- Encloses the shoulder motor of a robot arm against rain and dust (IP65) and knocks. It carries no working load.
- Datum: the turret's axis and the top of its floor plate; x along the robot, y across, z up, in mm.
- Floor plate: 8 thick. Upright wall plate: its near face is at y = 59. Both will be cut to this part's outline and can take screws near their edges.
- Inside, on an axis at x = 0, z = 62: a block 122 wide from y = 59 to 28, reaching z = 123; a motor 110 across to y = −40; a circuit board and plugs 58 across to y = −73. The block's foot is 146 wide and 9 high, with screw heads to z = 14. Cables run in front of the plugs, out to y = −87.
- It must lift off upward for service, without disturbing the motor.
- 15 a year.

At 15 a year a mould makes no sense, and the shape has to wrap a round motor and a square block. Sintered PA12 gives a rounded shell in one piece, which is then painted. It is 2.2 mm thick, and 1.7 mm at its thinnest, where the top begins to slope toward each end.

The cover spans x = −78 to 103 and y = −90 to 58. Its top at z = 127 leaves about 2 mm over the block.

It is open below and toward the wall. With its screws out, it is drawn 2 mm off the wall, so that its bosses pass the gasket without tearing it, and then lifts off upward. It goes back on the same way. The skirt hangs 8 mm over the floor plate's edge, where foam tape seals it. Two M3 screws through the skirt enter that edge.

Toward the wall, six bosses stand 1 mm proud of the rim. They land on the plate while a 1.5 mm foam gasket is squeezed to 1 mm, so tightening cannot crush the foam. Tapping screws come through the wall into 2.3 mm holes in the bosses, and no inserts are needed. These holes lie inside the gasket's ring and open into the cover, so each screw is set with sealant on its thread and under its head.

CAD program (build123d, mm):

```python
"""Shoulder cover. Its bosses land on the wall plate when the gasket is squeezed. The floor plate's top is at z = 388 here, not 0."""

from math import acos, atan2, cos, hypot, pi, sin
from types import SimpleNamespace as Sizes
from build123d import *

GASKET_GAP = 1
CLEAR = {2.5: 2.9, 3: 3.4, 4: 4.5, 5: 5.5, 6: 6.6, 8: 9}  # ISO 273 clearance holes
TAPPING_PILOT = 2.3
SHOULDER_FACE_Y = 62
TURRET_PLATE = Sizes(z=(380, 388), neck=88, well=59, step=5, pockets=[(-62, 80, -72, -46), (50, 95, -42, 22), (-71, -50, -42, 22), (78, 95, 26, 54)])
SHOULDER_BLOCK = Sizes(half=61, waist=46, deep=34, wall=3, foot=73, foot_high=9)
SHOULDER_ROWS = [(-78, -58, 452, 18), (-76, -66, 478, 34), (-70, -78, 503, 48), (-58, -86, 513, 56), (-40, -90, 515, 58), (46, -90, 515, 58), (64, -86, 511, 55), (92, -69, 488, 42), (100, -60, 476, 32), (103, -54, 455, 18)]  # x, near side, top, roundness
SHOULDER_COVER_SCREWS = (-22, 28)
SHOULDER_COVER_Z = 383
SHOULDER_WING_SCREWS = [(-70, 410, -78), (-70, 472, -76), (-46, 506, -46), (48, 506, 48), (92, 468, 100), (95, 404, 103)]  # x, z, and the x where the boss meets the shell
SHELL = 2.2
CUT = Mode.SUBTRACT
SIDE = Plane.XZ  # x and z as drawn; heights run along -y


def outline(points, r=0):
    """A polygon's sketch; each corner is rounded by its third number, or by r."""
    if sum(a[0] * b[1] - b[0] * a[1] for a, b in zip(points, [*points[1:], points[0]])) < 0:
        points = points[::-1]
    with BuildSketch(mode=Mode.PRIVATE) as sketch:
        Polygon(*[p[:2] for p in points], align=None)
        for p in points:
            if radius := (p[2] if len(p) > 2 else r):
                fillet(sketch.vertices().sort_by_distance((p[0], p[1], 0))[0], radius)
    return sketch.sketch


def discs(spots, d):
    with BuildSketch(mode=Mode.PRIVATE) as sketch:
        with Locations(*spots):
            Circle(d / 2)
    return sketch.sketch


def wrap_edges(circles, grow=0):
    """Arcs and tangents round circles (x, y, r) that are listed anticlockwise."""
    ways = [atan2(b[1] - a[1], b[0] - a[0]) - acos((a[2] - b[2]) / hypot(b[0] - a[0], b[1] - a[1])) for a, b in zip(circles, [*circles[1:], circles[0]])]
    edges = []
    for k, c in enumerate(circles):
        on = lambda circle, a: (circle[0] + (circle[2] + grow) * cos(a), circle[1] + (circle[2] + grow) * sin(a))
        start, sweep = ways[k - 1], (ways[k] - ways[k - 1]) % (2 * pi)
        edges += [Edge.make_three_point_arc(on(c, start), on(c, start + sweep / 2), on(c, start + sweep)), Edge.make_line(on(c, ways[k]), on(circles[(k + 1) % len(circles)], ways[k]))]
    return edges


def wrap(circles, grow=0):
    return Sketch() + Face(Wire(wrap_edges(circles, grow)))


def slab(sketch, z0, z1, mode=Mode.ADD, on=Plane.XY):
    """Extrudes a sketch between two heights over a plane."""
    extrude([on.offset(z0) * face for face in sketch.faces()], amount=z1 - z0, dir=on.z_dir, mode=mode)


def bores(spots, d, z0, z1, on=Plane.XY):
    slab(discs(spots, d), z0, z1, CUT, on)


def shoulder_section(x, near, top, round_, inset=0):
    """The shoulder cover across x: upright at the near side, rounded over to the top."""
    back, low = SHOULDER_FACE_Y - SHOULDER_BLOCK.wall - GASKET_GAP + (1 if inset else 0), TURRET_PLATE.z[0] - (1 if inset else 0)
    return Plane.YZ.offset(x) * outline([(back, low), (back, top - inset), (near + inset, top - inset, round_ - inset), (near + inset, low)]).face()


def shoulder_rows(inset):
    """Rows of the cover's inside: the steep ends move along x, the rest across."""
    last = len(SHOULDER_ROWS) - 1
    return [(x + inset * (1 if k < 3 else -1 if k > last - 3 else 0), *rest) for k, (x, *rest) in enumerate(SHOULDER_ROWS)]


def wing_screws():
    return [spot[:2] for spot in SHOULDER_WING_SCREWS]


wall = SHOULDER_FACE_Y - SHOULDER_BLOCK.wall
with BuildPart() as cover:
    loft([shoulder_section(*row) for row in SHOULDER_ROWS], ruled=True)
    loft([shoulder_section(*row, SHELL) for row in shoulder_rows(SHELL)], ruled=True, mode=CUT)
    for x, z, shell in SHOULDER_WING_SCREWS:
        toward = (x, z + 4.5) if shell == x else (shell + (3.5 if shell < x else -3.5), z)
        slab(wrap([(x, z, 3.5), (*toward, 3)]), GASKET_GAP - wall, 12 - wall, on=SIDE)
    slab(discs(wing_screws(), 5.6), -wall, GASKET_GAP - wall, on=SIDE)
    bores(wing_screws(), TAPPING_PILOT, -wall, 12 - wall, SIDE)
    bores([(x, SHOULDER_COVER_Z) for x in SHOULDER_COVER_SCREWS], CLEAR[3], 70, 100, SIDE)

result = cover.part
```
